- Covers the cable channel along the outer side of a robot's upper arm.
- Must finish flush with the arm, since people and hoses brush past it.
- Seat: flat, 2 mm below the arm's face and 378 mm long, with a step at each end. It is at least 93 mm wide at the lower end and narrows to 75 mm at the upper.
- M4 threads, measured from the lower step and to each side of the centre line: 9.5 mm, ±35; 179.5 mm, ±31.5; 368.5 mm, ±27.5.
- The crown of a 34 mm conduit lies 4.5 mm below the seat near both ends.
- No load but a hand or a knock. Workshop air with welding spatter.
- Removed for cable work. 300 a year.

A flush cover on a seat 2 mm deep calls for 2 mm sheet. Flat DC01 does it: laser-cut, edges broken by 0.4 mm, painted with the arm. With only 4.5 mm over the conduit there is no room for ribs pressed inward, and none are needed with screws every 170 to 190 mm.

The plate is 377 mm long, which leaves 0.5 mm at each step for paint and cutting tolerance. It tapers from 82 to 66 mm wide and so follows the arm, staying inside the seat on both sides. The seat has no step there, so each long edge stands 2 mm above a bare strip of seat about 5 mm wide. It keeps within the line of the arm's rounded corner, and its broken edge will not cut a hand or a hose that crosses it.

Six 4.5 mm holes match the threads. The sheet is too thin to sink the screws, so their low button heads stand 2.2 mm above the flush face. The taper keeps nearly 6 mm from each hole's centre to the side edge. Corners are rounded 2 mm.

The model, in CadQuery:

```python
"""Arm cover. It lies on its seat at z = 0; y runs up the arm from the shoulder's axis, which is 130.5 below the seat's lower step."""

import cadquery as cq

CLEARANCE = {4: 4.5}

ARM_COVER_ENDS, ARM_COVER_HALF, ARM_COVER = (131, 508), (40, 32), 2
ARM_COVER_SPOTS = [(side * x, z) for x, z in ((35, 140), (31.5, 310), (27.5, 499)) for side in (-1, 1)]

(low, high), (wide, narrow) = ARM_COVER_ENDS, ARM_COVER_HALF

result = (
    cq.Workplane("XY")
    .polyline([(-wide - 1, low), (wide + 1, low), (narrow + 1, high), (-narrow - 1, high)])
    .close()
    .extrude(ARM_COVER)
    .edges("|Z")
    .fillet(2)
    .faces(">Z")
    .workplane(origin=(0, 0, 0))
    .pushPoints(ARM_COVER_SPOTS)
    .hole(CLEARANCE[4])
)
```
